A robot's wrist swings in a fork. A reducer carries one side; this part is the pivot on the other, and a cable runs through it.

Distances in mm from the wrist's centre plane, outward.

- In the wrist: a ball bearing 60 x 78 x 10 at 39 to 49, its outer ring pressed in, and a shaft seal 60 x 80 x 8 at 49 to 57.
- Fork cheek: bore 64 H7 from 66 to 76, then a flat face with an O-ring. Four M5 threads on an 80 circle.
- The pivot must line up with the reducer's axis, not with the cheek's bore.
- Heat lengthens the wrist, so the bearing's inner ring must be able to slide.
- A cable holder of 42 by 22 is passed through after fitting.
- Radial load up to 2 kN. Splashes.
- 400 a year.

Bending is slight: the pilot has play, so the flange's seat holds the part, and 2 kN acting 32 mm from it gives 64 N m and about 3.7 MPa. Wear and alignment decide the design.

A seal lip and a sliding bearing ring both need a true surface that wears slowly, so the part is C45 steel, turned from tube and nickel plated all over. Bare C45 is too soft for the lip, which wants 45 HRC, and would rust in the open 9 mm between seal and cheek. The coat is chemical nickel, 0.025 mm thick and about 500 HV, or 49 HRC. The journal is ground to 59.93 mm before plating and so ends at g6, 59.98 mm, on which the inner ring slides. All other sizes here also hold after plating.

The pilot measures 63.92 mm in the 64 bore. That play of 0.08 mm lets the part settle on the reducer's axis before its four screws are tightened; friction under the flange then holds it. Journal, pilot and the flange's seat are turned in one chucking, and the journal is then ground square to that seat, which sets its direction.

The flange is 94 mm across and 6 mm thick, and covers the O-ring. The bore is 48 mm, because the cable holder's diagonal is 47.4 mm. That leaves 6 mm of wall at the journal.

The model, in FreeCAD:

```python
"""Trunnion."""

import math
import FreeCAD as App
import Part
from FreeCAD import Vector

STOCK = 3  # how far a hole's cutter starts above the face
PILOT_PLAY = 0.08
FIT_G6 = -0.02
CLEAR = {3: 3.4, 4: 4.5, 5: 5.5, 6: 6.6, 8: 9, 10: 11, 12: 13.5, 16: 18}


def polar(radius, angle):
    return radius * math.cos(math.radians(angle)), radius * math.sin(math.radians(angle))


def bolt_circle(z, pcd, count, start=0):
    return [Vector(*polar(pcd / 2, start + 360 * k / count), z) for k in range(count)]


def turned(profile):
    """A profile of (radius, height), turned about z."""
    points = [Vector(r, 0, z) for r, z in profile]
    face = Part.Face(Part.makePolygon(points + points[:1]))
    return face.revolve(Vector(0, 0, 0), Vector(0, 0, 1), 360)


FORK_Y = 66
TRUNNION_SEAT = 76
WRIST_FAR = 57
J5_BEARING = (60, 78, 10)
J5_SEAL = (60, 80, 8)
TRUNNION_FLANGE, TRUNNION_T, TRUNNION_PILOT, TRUNNION_BORE, TRUNNION_PCD = 94, 6, 64, 48, 80

J5_BEARING_Y = WRIST_FAR - J5_SEAL[2] - J5_BEARING[2]
JOURNAL = J5_BEARING[0] + FIT_G6  # ground; the inner ring slides on it, and the seal runs on it

c = 1  # chamfer on the proud corners
top = TRUNNION_SEAT + TRUNNION_T
journal_r = JOURNAL / 2
pilot_r = (TRUNNION_PILOT - PILOT_PLAY) / 2
flange_r = TRUNNION_FLANGE / 2
bore_r = TRUNNION_BORE / 2

profile = [
    (bore_r + c, J5_BEARING_Y),
    (journal_r - c, J5_BEARING_Y),
    (journal_r, J5_BEARING_Y + c),
    (journal_r, FORK_Y),
    (pilot_r - c, FORK_Y),
    (pilot_r, FORK_Y + c),
    (pilot_r, TRUNNION_SEAT),
    (flange_r - c, TRUNNION_SEAT),
    (flange_r, TRUNNION_SEAT + c),
    (flange_r, top - c),
    (flange_r - c, top),
    (bore_r + c, top),
    (bore_r, top - c),
    (bore_r, J5_BEARING_Y + c),
]

depth = TRUNNION_T + 1
cuts = [
    Part.makeCylinder(CLEAR[5] / 2, depth + STOCK, p)
    for p in bolt_circle(top - depth, TRUNNION_PCD, 4, 45)
]

result = turned(profile).cut(cuts)
Part.show(result)
```
